This gear is the middle step of a toy robot's drive. It turns at 460 rpm on a fixed 2 mm steel shaft and passes on up to 24 mN m. Teeth are module 0.5, 20 degrees; ten-tooth gears are shifted by +0.3, larger ones by -0.3. Places along the shaft count from the face of an arm at 0; a case boss stands at 21.8 mm.

A ten-tooth pinion, 11.54 mm away at 10.4 to 14.3, drives it at 3.6:1. It drives a 40-tooth wheel 12.54 mm away at 14.3 to 17.8, and a ten-tooth gear 5.25 mm away at 0.6 to 8.6. It must not touch two other wheels, whose tips pass 2.19 mm from its axis at 0.6 to 4.1 and at 18.8 to 21.3. The yearly need is 100,000.

The spacings fix the teeth. 11.54 mm at module 0.5 makes 46 teeth in all, so the driven wheel has 36. 12.54 mm makes 50, which leaves ten for the pinion.

I mould it in one piece of acetal, which runs on greased steel without a bush. The wheel is 2.5 mm wide, with a pinion on each side. A tooth of the pinion carries 24 / 2.5 = about 10 N.

The long pinion begins at 5.1 mm. It overlaps the small gear by 3.5 mm and ends 1 mm short of the first wheel that it must not touch. From there a plain hub of 3.9 mm runs on to the arm, and another to the case boss. They keep the gear in place endwise and pass both wheels' tips with 0.24 mm to spare.

The bore is 2.1 mm over the middle 9.8 mm and slightly wider toward both ends.

The model, in CadQuery:

```python
"""Compound gear. z runs along the shaft; the arm's face, from which the brief counts, lies at z = -5.8."""

from math import acos, copysign, cos, pi, radians, sin, tan
import cadquery as cq

DRAFT = 0.6
PIN_BORE = 2.1
MODULE = 0.5
PINION = 10
SPUR = 36
SHIFT = 0.3
BACKLASH = 0.06
COMPOUND_GEAR_X = (5.6, 8.1)
COMPOUND_PINION_X = (-0.7, 12.1)
SWING_ARM_X = (-9.8, -5.8)
HUB_END = 15.8


def rod(start, way, length, d, draft=0.0):
    """A pin or hole of diameter d at start, which narrows along way by the draft."""
    start, way = cq.Vector(*start), cq.Vector(*way)
    if not draft:
        return cq.Solid.makeCylinder(d / 2, length, start, way)
    return cq.Solid.makeCone(d / 2, d / 2 - length * tan(radians(draft)), length, start, way)


def tip_radius(teeth):
    return MODULE * (teeth / 2 + (0.86 + SHIFT if teeth == PINION else 1 - SHIFT))


def teeth_outline(teeth, z, thinner=0.0):
    """Involute teeth at 20 degrees, the first on +x; the pinions are shifted out and the wheels in."""
    shift, pressure = SHIFT if teeth == PINION else -SHIFT, radians(20)
    pitch = MODULE * teeth / 2
    base, root, tip = pitch * cos(pressure), pitch - MODULE * (1.25 - shift) - thinner, tip_radius(teeth) - thinner

    def flank(k, r, side):
        rolled = acos(min(base / r, 1))
        half = (pi / 2 + 2 * shift * tan(pressure)) / teeth - BACKLASH / (2 * pitch) - thinner / base + tan(pressure) - pressure - tan(rolled) + rolled
        return r * cos(2 * pi * k / teeth + side * half), r * sin(2 * pi * k / teeth + side * half)

    outline = cq.Workplane("XY", origin=(0, 0, z)).moveTo(*flank(0, root, -1))
    for k in range(teeth):
        rise, fall = ([flank(k, r, side) for r in (root, base, (base + tip) / 2, tip)] for side in (-1, 1))
        if k:
            outline = outline.lineTo(*rise[0])
        outline = outline.lineTo(*rise[1]).threePointArc(rise[2], rise[3]).lineTo(*fall[3])
        outline = outline.threePointArc(fall[2], fall[1]).lineTo(*fall[0])
    return outline.close()


def gear(teeth, span, draft=0.0):
    """A spur wheel from the first place along the shaft to the second, toward which it narrows by the draft."""
    if not draft:
        return teeth_outline(teeth, span[0]).extrude(span[1] - span[0])
    thinner = abs(span[1] - span[0]) * tan(radians(draft))
    wires = [teeth_outline(teeth, span[0]).val(), teeth_outline(teeth, span[1], thinner).val()]
    return cq.Workplane(obj=cq.Solid.makeLoft(wires, True))


def hub(span, d, draft=0.0):
    """A round body from the first place along the shaft to the second."""
    way = (0, 0, copysign(1, span[1] - span[0]))
    return cq.Workplane(obj=rod((0, 0, span[0]), way, abs(span[1] - span[0]), d, draft))


wheel = gear(SPUR, COMPOUND_GEAR_X)
for span in zip(COMPOUND_GEAR_X, COMPOUND_PINION_X):
    wheel = wheel.union(gear(PINION, span, DRAFT))

result = (
    wheel
    .union(hub((COMPOUND_PINION_X[0], SWING_ARM_X[1] + 0.1), 3.9, DRAFT))
    .union(hub((COMPOUND_PINION_X[1], HUB_END), 3.9, DRAFT))
    .cut(hub((-10, 20), PIN_BORE))
    .cut(hub((SWING_ARM_X[1], 0), PIN_BORE + 0.14, DRAFT))
    .cut(hub((HUB_END, 9.8), PIN_BORE + 0.14, DRAFT))
)
```
